- Landing leg of a 150 g quadcopter, one under each rotor pod. It folds by hand.
- Datum: the leg's pivot, a level cross axis 22.6 mm above the floor.
- Pivot lug on the craft: 2.0 mm thick, with a 1.5 mm hole.
- The craft's flat underside lies 2.2 mm above the pivot and must stop the leg both when down and when folded 90° inboard.
- The pod above is round, with a radius of 10.25 mm about a vertical axis 5.8 mm inboard of the pivot. The leg should look like part of it.
- Standing, the craft's weight must not fold the leg. A hard landing may put all of it on one leg.
- The joint needs steady friction as the plastic wears; a 1.4 x 7 mm thread-forming screw and a curved spring washer, 3 mm across, are available.
- 400,000 a year.

A foot outboard of the pivot settles the stability: the floor's push then turns the leg away from its folding direction, onto the stop. Following the pod's round puts the foot there anyway, 1.8 to 4.4 mm outboard.

The blade is a curved ABS strip 1.1 mm thick in the middle and about 0.9 mm at its edges, 13.2 mm wide at the top and 10.8 mm at the foot. The curve makes it stiffer than a flat strip.

Two cheeks straddle the lug. Their top and their inboard edge both lie 2.2 mm from the pivot, so the same flat underside stops the leg in both positions. The corner between them is rounded to 2.6 mm and passes 2.0 mm from the pivot, so it clears while turning.

One cheek has a 1.5 mm clearance hole and takes the screw's head and spring washer. The other has a boss, 4.6 mm out from the middle, with a 1.1 mm hole for the thread. The washer keeps the cheeks pressed on the lug as they wear.

The part in FreeCAD (millimetres):

```python
"""Leg, standing. The origin is on the floor under the pod's axis, x points outboard and z up; the pivot is at x = 5.8, z = 22.6."""

import math
import FreeCAD as App
import Part
from FreeCAD import Vector

PILOT = 1.1
LEG_PIVOT = (5.8, 22.6)
POD = 10.25
COVER_BOTTOM = 24.8
LEG_HALF, FOOT_HALF, LEG_THICK, LEG_LIP = 6.6, 5.4, 1.1, 0.5
LEG_LUG = 1.0
LEG_CHEEK = 2.1
LEG_BOSS = 4.6
LEG_BORE = 1.5


def lean(height, angle):
    return abs(height) * math.tan(math.radians(angle))


def from_front(points, y0, y1):
    """A solid from y0 to y1 through corners (x, z) or (x, z, radius)."""
    corners = [Vector(p[0], y0, p[1]) for p in points]
    solid = Part.Face(Part.makePolygon(corners + corners[:1])).extrude(Vector(0, y1 - y0, 0))
    for p in points:
        if len(p) == 3:
            middle = Vector(p[0], (y0 + y1) / 2, p[1])
            edges = [e for e in solid.Edges if e.CenterOfMass.distanceToPoint(middle) < 1e-3]
            solid = solid.makeFillet(p[2], edges)
    return solid


def leg_section(z, half):
    """The leg's blade follows the pod's round."""
    edge, inner = math.sqrt(POD ** 2 - half ** 2), POD - LEG_THICK
    points = [(edge, -half), (POD, 0), (edge, half), (edge - 1.15, half), (inner, 0), (edge - 1.15, -half)]
    a, b, c, d, e, f = [Vector(px, py, z) for px, py in points]
    return Part.Wire([
        Part.Arc(a, b, c).toShape(),
        Part.LineSegment(c, d).toShape(),
        Part.Arc(d, e, f).toShape(),
        Part.LineSegment(f, a).toShape(),
    ])


x, z = LEG_PIVOT
back = x - (COVER_BOTTOM - z)


def drafted(y0, y1):
    """A block from y0 to y1 that narrows inboard, true to size at the pivot."""
    near, far = back - 0.5, POD - 0.8
    a, b = [(x - at) * lean(1, 0.55) for at in (near, far)]
    corners = [Vector(near, y0 + a, 0), Vector(far, y0 + b, 0), Vector(far, y1 - b, 0), Vector(near, y1 - a, 0)]
    return Part.Face(Part.makePolygon(corners + corners[:1])).extrude(Vector(0, 0, 30))


cheek = [(POD - 1, COVER_BOTTOM), (back, COVER_BOTTOM, 2.6), (back, z - 2.8), (x + 0.2, z - 4.6), (x + 0.6, 12.6), (x + 1.4, 11.6), (POD - 1, 3)]
boss = [(POD - 1.2, COVER_BOTTOM), cheek[1], (back, z - 2.3, 1.5), (POD - 1.2, z - 2.5)]

blade = Part.makeLoft([
    leg_section(0, FOOT_HALF),
    leg_section(COVER_BOTTOM / 2, (FOOT_HALF + LEG_HALF) / 2 + 0.2),
    leg_section(COVER_BOTTOM, LEG_HALF),
], True, False)
lug = from_front(cheek, -5, 5).common(drafted(LEG_LUG, LEG_CHEEK))
pivot_boss = from_front(boss, -5, 5).common(drafted(LEG_LUG + 0.5, LEG_BOSS))
leg = blade.multiFuse([lug, lug.mirror(Vector(0, 0, 0), Vector(0, 1, 0)), pivot_boss]).removeSplitter()

# the chamfered lip under the cover
lip_base = Vector(0, 0, COVER_BOTTOM - LEG_LIP - 0.1)
lip_height = LEG_LIP + 0.2
lip = Part.makeCylinder(POD + 1, lip_height, lip_base).cut(
    Part.makeCone(POD + 0.1, POD - LEG_LIP - 0.1, lip_height, lip_base))
lip.rotate(Vector(0, 0, 0), Vector(0, 0, 1), 180)  # keeps the cone's seam off the leg
leg = leg.cut(lip)

# the pivot's bore and the screw's pilot hole
pivot = Vector(x, 0, z)
bore = Part.makeCylinder(LEG_BORE / 2, 5, pivot, Vector(0, -1, 0))
pilot = Part.makeCylinder(PILOT / 2, 5, pivot, Vector(0, 1, 0))
leg = leg.cut(bore).cut(pilot).removeSplitter()

result = leg
Part.show(result)
```
